- Sits between a ball bearing's inner ring and the floor of a small robot arm's turret, and turns with both.
- Datum: the bearing's top face, in mm.
- Inner ring: bore 30, outside 34.2. The shield beyond it stands still, 0.4 below the datum.
- A hub, 29.8 across, comes up through the bearing from a flange under the inner ring and ends at 3.2. Three screws draw it toward the turret's flat floor, and this must clamp the inner ring.
- A fixed cap surrounds the place: opening 39 across, top at 3.0. The turret's floor passes over it.
- The arm weighs about 1.7 N with its load and tilts the turret with 0.18 N m.
- Annual quantity: 100.

The height settles two things. At 3.4 mm the turret's floor clears the fixed cap by 0.4 mm. The hub also ends 0.2 mm short of the floor, so the screws clamp the ring before hub and turret can meet.

The outside is 33.6 mm. Centred, the spacer ends 0.3 mm inside the inner ring's edge. Its play on the hub, 0.2 mm, and the hub's in the ring, 0.1 mm, can use that up, but the shield lies 0.4 mm lower, so the spacer stays off it. The 30.2 mm bore slides over the hub with 0.2 mm all round.

The wall is only 1.7 mm thick, but it works in compression, and the tilt adds little: 0.18 N m over about 1,100 mm³ at its chamfered ends is 0.16 MPa. It is printed flat and solid in PLA; 3.4 mm is exactly 17 layers of 0.2 mm.

The model, in CadQuery:

```python
"""Bearing spacer."""

import cadquery as cq

PUSH_PLAY = 0.1  # the spacer's bore is wider than the bearing's by this much all round
MOUTH = 0.3
LAYER = 0.2
TURRET_Z = 144
BASE_TOP = TURRET_Z - 2 * LAYER
BEARING_D = 30
BEARING_LAP = 1.5
CAP_T = 4
CAP_SEAT = 1
BEARING_TOP = BASE_TOP - CAP_T + CAP_SEAT

INNER_SHOULDER_R = BEARING_D / 2 + BEARING_LAP

spacer = (
    cq.Workplane("XY")
    .circle(INNER_SHOULDER_R + 0.3)
    .circle(BEARING_D / 2 + PUSH_PLAY)
    .extrude(TURRET_Z - BEARING_TOP)
    .edges("%CIRCLE")
    .edges(cq.selectors.RadiusNthSelector(0))
    .chamfer(MOUTH)
)

result = spacer
```
